A magnet rotor for 3000 rpm needs a plate at each end of its core, where unbalance can be corrected. The plate also stops the magnets from creeping off endways.
- Shaft seat: 32 mm; the plate must stay put without other fixing.
- Core: 70 mm across. The magnets lie on it, from radius 35 mm out to between 36.6 and 39 mm.
- The stator's bore has a radius of 39.8 mm.
- The plates must not carry flux from one magnet to the next.
- Along the shaft there is 3 mm of room in front of the core, up to the shaft's collar, and 4 mm of seat behind the core.
- Correction in steps of no more than 12 g mm.
- Two to a rotor, 40,000 a year.

Flux decides the material: a plain steel plate against the magnets' ends would short them, so this is stainless 304, which hardly carries any.

The plate is flat and 3 mm thick, blanked with all its holes in one stroke. A blanked bore is too rough and too loose in size for a press fit, so the bore is turned afterwards to 31.96 mm, which gives 0.04 mm of interference on the shaft.

At 73 mm across, it overlaps the magnets' feet by 1.5 mm all round. That is enough to stop them, and 3.3 mm of air remains to the stator's bore.

Twelve 4 mm holes lie on a radius of 29.5 mm. A steel plug that fills one weighs 0.3 g and corrects 0.3 · 29.5 = 9 g mm, inside the step allowed. With a hole every 30 degrees, the heavy side always has one nearly opposite.

CAD program (build123d, mm):

```python
"""Balance plate."""

from build123d import *

PRESS = 0.04
BALANCE_D, BALANCE_T, BALANCE_HOLES, BALANCE_HOLE_R, BALANCE_HOLE_D = 73, 3, 12, 29.5, 4
CORE_SEAT_D = 32

with BuildPart() as plate:
    with BuildSketch():
        Circle(BALANCE_D / 2)
        Circle((CORE_SEAT_D - PRESS) / 2, mode=Mode.SUBTRACT)
        with PolarLocations(BALANCE_HOLE_R, BALANCE_HOLES):
            Circle(BALANCE_HOLE_D / 2, mode=Mode.SUBTRACT)
    extrude(amount=BALANCE_T)

result = plate.part
```
